We need the front frame of a tilting touch screen on a laboratory machine. It holds the display in place and closes the housing toward the user.

All sizes are from the display's centre. The display's cover glass is 381.4 x 230.4, and the whole unit is 11 mm thick and weighs 0.95 kg. At least 350 x 195 of the glass must stay visible. Behind sits a shell with an outline of 407 x 257 and 12 mm corners. Its front edge is level with the display's back. Four posts inside it, 50 to each side and 50 above and below the centre, end there too and back the display. Screws for 2.9 mm tapping threads come forward through the shell at 195.5 to each side, 100 above and below the centre.

Users wear gloves and wipe the screen with wet cloths. The machine travels by truck, so the display must not rattle loose. Plan for 80 a year.

The frame must trap the display between a front lip and the shell. It is 15 mm deep: 3 mm of lip, 1 mm of tape and 11 mm of display. The outside is 408 x 258 with 12 mm corners, 0.5 mm beyond the shell all round.

The opening of 373 x 222 lets the lip cover 4.2 mm of glass on every side. A thinner strip, set back 1.5 mm, masks the lowest 9 mm and leaves 213 visible. The pocket behind is 383.4 x 232.4, so the glass has 1 mm of play a side.

That leaves rims 12.3 mm wide, enough for four Ø2.3 pilot holes, 10 mm deep. They stop 5 mm short of the front, so no screw shows. The outer front edges have a 1.5 mm chamfer; those of the opening are square.

A mould this size would not pay at 80 a year. The bezel is sintered in PA12, standing on its end, and painted.

Sintering sets the pocket's play. It holds about 0.3 %, which is 1.15 mm on the pocket's 383.4. With only 0.6 of play in all, the glass might not go in; with 2 mm, at least 0.85 is left. In a pocket just as deep as the display, nothing would hold the glass still or keep a wet cloth's water out. So the pocket is 12 mm deep, and a double-sided closed-cell foam tape, 1 mm thick and 3 wide, bonds the glass to the lip all round. Two 1 mm plastic shims under the glass keep it centred and take its weight off the tape.

The model, in build123d:

```python
"""Screen bezel. The origin is on the screen's tilt axis, level with the display's centre and 59 behind the bezel's front, which faces -Y; Z is up."""

from functools import cache, wraps
from math import dist
from build123d import *

SCREEN_W, SCREEN_H, SCREEN_R, GLASS_W, GLASS_H = 408, 258, 12, 373, 222
SCREEN_FRONT = -59
BEZEL_T = 15  # lip 3, foam tape 1, display 11
BEZEL_SCREWS = [(x, z) for x in (-195.5, 195.5) for z in (-100, 100)]
RIGHT = (1, 0, 0)
FRONT = (0, -1, 0)
BACK = (0, 1, 0)
UP = (0, 0, 1)
CUT = Mode.SUBTRACT


def about(size, middle=0):
    return (middle - size / 2, middle + size / 2)


def on_y(y, points):
    return [(x, y, z) for x, z in points]


def corners(u, v, r=0):
    return [(u[0], v[0], r), (u[1], v[0], r), (u[1], v[1], r), (u[0], v[1], r)]


def outline(plane, points):
    """A closed sketch through (u, v) or (u, v, corner radius)."""
    with BuildSketch(plane) as sketch:
        Polygon(*[p[:2] for p in points], align=None)
        for r in {p[2] for p in points if len(p) > 2 and p[2]}:
            fillet([v for v in sketch.vertices() if any(p[2:] == (r,) and dist((v.X, v.Y), p[:2]) < 1e-6 for p in points)], r)
    return sketch.sketch


def prism(axis, span, points, mode=Mode.ADD):
    """Extrudes an outline along X (y, z), Y (x, z) or Z (x, y)."""
    plane, way = {"X": (Plane.YZ.offset(span[0]), RIGHT), "Y": (Plane.XZ.offset(-span[0]), BACK), "Z": (Plane.XY.offset(span[0]), UP)}[axis]
    extrude(outline(plane, points), amount=span[1] - span[0], dir=way, mode=mode)


def block(x, y, z, mode=Mode.ADD):
    with Locations((min(x), min(y), min(z))):
        Box(abs(x[1] - x[0]), abs(y[1] - y[0]), abs(z[1] - z[0]), align=Align.MIN, mode=mode)


def rods(points, way, d, length, mode=Mode.ADD):
    with Locations(*[Plane(p, z_dir=way) for p in points]):
        Cylinder(d / 2, length, align=(Align.CENTER, Align.CENTER, Align.MIN), mode=mode)


def holes(points, way, d, depth):
    rods(points, way, d, depth, CUT)


def piece(make):
    """Builds a piece once, and labels it with its name."""
    @cache
    @wraps(make)
    def labelled():
        part = make()
        part.label = make.__name__[5:].replace("_", " ").capitalize()
        return part
    return labelled


@piece
def make_screen_bezel():
    back = SCREEN_FRONT + BEZEL_T
    with BuildPart() as bezel:
        prism("Y", (SCREEN_FRONT, back), corners(about(SCREEN_W), about(SCREEN_H), SCREEN_R))
        chamfer(bezel.faces().sort_by(Axis.Y)[0].edges(), 1.5)
        prism("Y", (SCREEN_FRONT, back), corners(about(GLASS_W), about(GLASS_H), 2), CUT)
        block(about(GLASS_W), (SCREEN_FRONT + 1.5, SCREEN_FRONT + 3), (-GLASS_H / 2, 9 - GLASS_H / 2))
        block(about(GLASS_W + 10.4), (SCREEN_FRONT + 3, back), about(GLASS_H + 10.4), CUT)  # 2 wider and higher than the glass, for sintering's error
        holes(on_y(back, BEZEL_SCREWS), FRONT, 2.3, 10)
    return bezel.part


result = make_screen_bezel()
```
